In a small toy quadcopter the battery lies on the floor of a cage, under the control board. Something has to keep it down there through flight and falls.

Datum: centre of the board's underside, z down.

- The battery is a soft pouch of 3.2 g, 17 mm square. Its upper face is at z 2.05 mm.
- A soft sheet 0.5 mm thick covers that face. It is hung from the part's underside before the battery is put in.
- The part acts between board and sheet, centred on x −1 mm, y −2 mm, and must stay there by itself while the battery is put in.
- The pouch thickens by up to 0.7 mm as it ages and must be free to do so.
- Thickness varies from one battery to the next; nobody adjusts anything at assembly.
- 300,000 a year.

The space left between board and sheet is 2.05 − 0.5 = 1.55 mm, and it changes with every battery. A rigid block would either rattle or dent the pouch, so I use foam.

At 2 mm thick it is squeezed by up to 0.45 mm when new, which keeps the battery on its floor. If the pouch grows by 0.7 mm, pad and sheet together go from 2.05 mm to 1.35 mm, which soft foam can follow.

I keep the pad to 4 × 6 mm. That is 24 mm², about 8% of the battery's face, so the rest can swell without pushing on the pad. The foam is a double-sided tape, which holds to the board and carries the sheet before the battery goes in, with no separate glue. It is die cut from the roll, with 0.5 mm corner radii.

The model, in CadQuery:

```python
"""Cell pad, drawn unsqueezed. The origin is the middle of its lower face, toward the battery, and z points up to the board."""

import cadquery as cq

PAD_CORNER = 0.5
CELL_PAD = (4, 6)
CELL_PAD_T = 2
size = CELL_PAD
thickness = CELL_PAD_T

pad = cq.Workplane("XY").rect(*size).extrude(thickness).edges("|Z").fillet(PAD_CORNER)

result = pad
```
